Staff reach a robot's main switch through a door in the back of its skirt. The door should look like part of the skirt and let warm air out.
- Datum: robot's centre at the floor, x forward.
- Skirt skin at the rear centre: x -229 at z 280, -178 at 430, -136 at 580; half widths there 243, 209 and 179.
- Opening: z 229 to 642; half widths 140 at z 233, 163 at 285, 146 at 400, 124 at 530, 100 at 604, rounded at the top.
- A ledge all round lies 3.15 mm under the skin.
- Lock: M12 body with flats 10.6 mm apart, at z 587 on the centreline; it must not turn in the door.
- Vent: round, below the lock; no finger may enter.
- 300 a year, painted like the skirt.

A door that continues a double-curved skin is best made as the skin is: vacuum formed ABS, trimmed on a router. A mould for a piece over 400 mm tall would not pay at 300 a year.

The wall is 3 mm, so the door lies flush with 0.15 mm left over the ledge. The edge is cut 0.7 mm inside the opening, which leaves room for paint and trimming error and still reads as a fine line.

The lock's hole is a slot 15 mm high and 11 mm wide. Its straight sides hold the flats, so the key cannot turn the body.

The vent is 61 holes of 3 mm in four rings round a centre hole at z 532. They give about 430 mm² of opening, stop a finger and are cut in the trimming set-up. The rings end below the lock's hole, which leaves solid wall between them.

The model, in build123d:

```python
"""Door."""

import math
from bisect import bisect
from collections import namedtuple
from functools import cache
from build123d import *

Skin = namedtuple("Skin", "rows tips origin tilt", defaults=(None, (0, 0, 0), 0))
WALL = 3
SKIRT_SEAM = 20
SKIRT = Skin((
    (90, -292, 283, 287, SKIRT_SEAM, 0),
    (280, -229, 256, 243, SKIRT_SEAM, 0),
    (430, -178, 235, 209, SKIRT_SEAM, 0),
    (580, -136, 208, 179, SKIRT_SEAM, 0),
    (720, -112, 168, 153, SKIRT_SEAM, 0),
    (900, -99, 96, 123, SKIRT_SEAM, 0)))
DOOR = ((0, 642), (60, 636), (100, 604), (124, 530), (146, 400), (163, 285), (158, 248), (140, 233), (112, 230), (60, 229), (0, 229))
DOOR_GAP = 0.7
LOCK_Z = 587
VENT_Z, VENT_HOLE_D, VENT_PITCH, VENT_RINGS = 532, 3, 5.5, 4


def around(r, angles, at=(0, 0)):
    return [(at[0] + r * math.cos(math.radians(a)), at[1] + r * math.sin(math.radians(a))) for a in angles]


CUT, KEEP = Mode.SUBTRACT, Mode.INTERSECT
X, Y, Z = Vector(1, 0, 0), Vector(0, 1, 0), Vector(0, 0, 1)


def fair(xs, ys):
    """A batten through the points: a natural cubic that runs on straight past its ends."""
    h = [b - a for a, b in zip(xs, xs[1:])]
    rise = [(b - a) / step for a, b, step in zip(ys, ys[1:], h)]
    bend = [0.0] * len(xs)
    for _ in range(30):
        for i in range(1, len(h)):
            bend[i] = (6 * (rise[i] - rise[i - 1]) - h[i - 1] * bend[i - 1] - h[i] * bend[i + 1]) / (2 * (h[i - 1] + h[i]))

    def at(x):
        i = min(max(bisect(xs, x) - 1, 0), len(h) - 1)
        t = min(max(x - xs[i], 0), h[i])
        start, jerk = rise[i] - h[i] * (2 * bend[i] + bend[i + 1]) / 6, (bend[i + 1] - bend[i]) / h[i]
        slope = start + bend[i] * t + jerk * t**2 / 2
        return ys[i] + start * t + bend[i] * t**2 / 2 + jerk * t**3 / 6 + slope * (x - xs[i] - t)

    return at


def frame(skin):
    return Plane(Pos(skin.origin) * Rot(0, skin.tilt, 0))


def taper(skin, z):
    """How far a closed skin has narrowed toward its tips."""
    return math.sqrt(max(1 - ((2 * z - sum(skin.tips)) / (skin.tips[1] - skin.tips[0])) ** 2, 0)) if skin.tips else 1


@cache
def battens(skin):
    table = []
    for row in skin.rows:
        z, back, front, half, widest, full, side, slope = (*row, 0, 0)[:8]
        q = taper(skin, z)
        table.append((widest, (front - back) / 2 / q, ((front + back) / 2 - widest) / q**2, half / q, full / 100, side, slope))
    return [fair([row[0] for row in skin.rows], column) for column in zip(*table)]


def skin_point(skin, z, turn, inset=0):
    """The point at station z, turned from the front, that lies inset under the skin; in the skin's frame."""
    widest, depth, egg, half, full, side, slope = (batten(z) for batten in battens(skin))
    swell = taper(skin, z) * (1 + full * math.sin(2 * turn) ** 2)
    x = widest + depth * swell * math.cos(turn) + egg * (swell * math.cos(turn)) ** 2
    point = Vector(x, side + half * swell * math.sin(turn), z + slope * x)
    if inset:
        across = skin_point(skin, z, turn + 0.001) - skin_point(skin, z, turn - 0.001)
        along = skin_point(skin, z + 0.001, turn) - skin_point(skin, z - 0.001, turn)
        point -= across.normalized().cross(along.normalized()).normalized() * inset
    return point


@cache
def body(skin, inset=0):
    """The solid within a skin, or the room inset under it."""
    count = 24 if skin.tips else 14
    if skin.tips:
        middle, reach = sum(skin.tips) / 2, (skin.tips[1] - skin.tips[0]) / 2
        stations = [middle - reach * math.cos(0.04 + (math.pi - 0.08) * k / count) for k in range(count + 1)]
    else:
        low, high = skin.rows[0][0] - inset, skin.rows[-1][0] + inset
        stations = [low + (high - low) * k / count for k in range(count + 1)]
    sections = []
    for z in stations:
        points = [skin_point(skin, z, math.radians(11.25 * k - 90), inset) for k in range(32)]
        if z in (stations[0], stations[-1]):
            slope = battens(skin)[-1](z)
            level = sum(p.Z - slope * p.X for p in points) / len(points)
            points = [Vector(p.X, p.Y, level + slope * p.X) for p in points]
        points = [frame(skin).from_local_coords(p) for p in points]
        sections.append(Wire(Edge.make_spline(points, periodic=True, parameters=list(range(33)))))
    return Solid.make_loft(sections)


def peg(at, way, d, length, draft=0):
    """A round pin from a point along a way, which widens by its draft."""
    plane = Plane(Vector(at), z_dir=way)
    if draft:
        return Solid.make_cone(d / 2, d / 2 + length * math.tan(math.radians(draft)), length, plane)
    return Solid.make_cylinder(d / 2, length, plane)


def curve(points, shift=0, closed=False):
    """A spline through points of a view, shifted to the left of its run."""
    line = Edge.make_spline([Vector(p) for p in points * (3 if closed else 1) + points[:closed]])
    if not shift and not closed:
        return line
    line = line.trim(1 / 3, 2 / 3) if closed else line
    count = round(line.length / 8)
    steps = [k / count for k in range(count + (not closed))]
    return Edge.make_spline([line @ t + Z.cross(line % t) * shift for t in steps], periodic=closed)


def whole(half):
    """A symmetric outline from its half, which runs from the top centre to the bottom centre."""
    return (*half, *((-u, v) for u, v in half[-2:0:-1]))


def patch(points, plane, start, end, grow=0):
    """The prism over a clockwise outline."""
    outline = curve(points, grow, closed=True)
    count = len(points) if outline.length > 1000 else 4
    face = plane.offset(start) * Face(Wire([outline.trim(k / count, (k + 1) / count) for k in range(count)]))
    return Solid.extrude(face, plane.z_dir * (end - start))


@cache
def skirt_wall(inset=0):
    return body(SKIRT, inset) - body(SKIRT, inset + WALL)


def door_patch(grow):
    return patch(whole(DOOR), Plane.YZ, -400, -20, grow)


LOCK_AT = skin_point(SKIRT, LOCK_Z, math.pi)
LOCK = Plane(LOCK_AT, x_dir=-Y, z_dir=LOCK_AT - skin_point(SKIRT, LOCK_Z, math.pi, 1))
LOCK_FLATS = 10.6


def lock_hole():
    """Its straight sides hold the lock's flats."""
    with BuildSketch(Plane(LOCK.offset(-WALL / 2).origin - X * 10, x_dir=Z, z_dir=X)) as hole:
        SlotOverall(15, LOCK_FLATS + 0.4)
    return Solid.extrude(hole.sketch.face(), X * 20)


def vent_holes():
    """The round grille under the lock, as (y, z)."""
    rings = [around(k * VENT_PITCH, range(0, 360, 60 // k), (0, VENT_Z)) for k in range(1, VENT_RINGS + 1)]
    return sum(rings, [(0, VENT_Z)])


with BuildPart() as door:
    add(skirt_wall())
    add(door_patch(-DOOR_GAP), mode=KEEP)
    add(lock_hole(), mode=CUT)
    add([peg((-100, y, z), -X, VENT_HOLE_D, 100) for y, z in vent_holes()], mode=CUT)

result = door.part
```
